This arm keeps a 13 mm water hose clear of a washing robot's tracks by letting it go 700 mm from a vertical swivel axis, where the hose pulls with 30 N down and 30 N sideways. At the root it fits a spigot 25.7 mm in diameter that runs from a 30 mm collar, 32 mm from the axis, out to 92 mm, with an M5 thread in its underside at 62 mm; at the tip it takes two clamping half shells, 25.8 mm across and 30 mm deep, each held by a 2.9 mm screw 15 mm from the end. The hose starts 48 mm above the arm's centre line, enters it about 420 mm out, and has to be threaded with its end fitting on, 50 mm long and 17 mm across flats.

Spigot and shells both ask for a 26 mm bore, and a hose inside the arm can't snag, so a round tube does the job. With a 2 mm wall it is 30 mm outside, flush with the collar.

I saw it to 668 mm from 6061 tube. A 60 x 21 mm slot in the top lets the hose in, and the fitting, 19.6 mm over its corners, passes through it. The slot lies where the moment is about half that at the spigot, since it takes away over a quarter of the wall. I estimate some 25 MPa at its edge.

One screw hole below, at 62 mm, means the arm slides off after a single screw. A cross hole 15 mm from the tip takes both shells' screws. Powder coat finishes it.

The model, in FreeCAD:

```python
"""Hose arm. Along y from the swivel's axis; the hose enters through the slot on top."""

import FreeCAD as App
import Part
from FreeCAD import Vector

CLEAR = {3: 3.4, 4: 4.5, 5: 5.5, 6: 6.6, 8: 9}
ARM_D = 30
ARM_WALL = 2
ARM_ROOT = 20.5
ARM_REACH = 700
ARM_SLOT = (420, 60, 21)
STUB_ROWS, ARM_SCREW_Y = [(ARM_D, 11.5), (ARM_D - 2 * ARM_WALL - 0.3, 60)], 62  # the arm slides off its stub
ARM_START = ARM_ROOT + STUB_ROWS[0][1]
GRIP_SCREW = 15

X, Y, Z = Vector(1, 0, 0), Vector(0, 1, 0), Vector(0, 0, 1)


def slot(y, length, width, height):
    """A slot along y, centred on y, from z = 0 up."""
    r = width / 2
    low, high = y - length / 2 + r, y + length / 2 - r
    outline = Part.Wire([
        Part.LineSegment(Vector(r, low, 0), Vector(r, high, 0)).toShape(),
        Part.Arc(Vector(r, high, 0), Vector(0, high + r, 0), Vector(-r, high, 0)).toShape(),
        Part.LineSegment(Vector(-r, high, 0), Vector(-r, low, 0)).toShape(),
        Part.Arc(Vector(-r, low, 0), Vector(0, low - r, 0), Vector(r, low, 0)).toShape(),
    ])
    return Part.Face(outline).extrude(Vector(0, 0, height))


start = Vector(0, ARM_START, 0)
arm = Part.makeCylinder(ARM_D / 2, ARM_REACH - ARM_START, start, Y)
arm = arm.cut(Part.makeCylinder(ARM_D / 2 - ARM_WALL, ARM_REACH - ARM_START, start, Y))
arm = arm.cut(slot(*ARM_SLOT, ARM_D))
arm = arm.cut(Part.makeCylinder(CLEAR[5] / 2, 4 * ARM_WALL, Vector(0, ARM_SCREW_Y, -ARM_D / 2 - 2 * ARM_WALL), Z))
arm = arm.cut(Part.makeCylinder(CLEAR[3] / 2, 2 * ARM_D, Vector(-ARM_D, ARM_REACH - GRIP_SCREW, 0), X))

result = arm
Part.show(result)
```
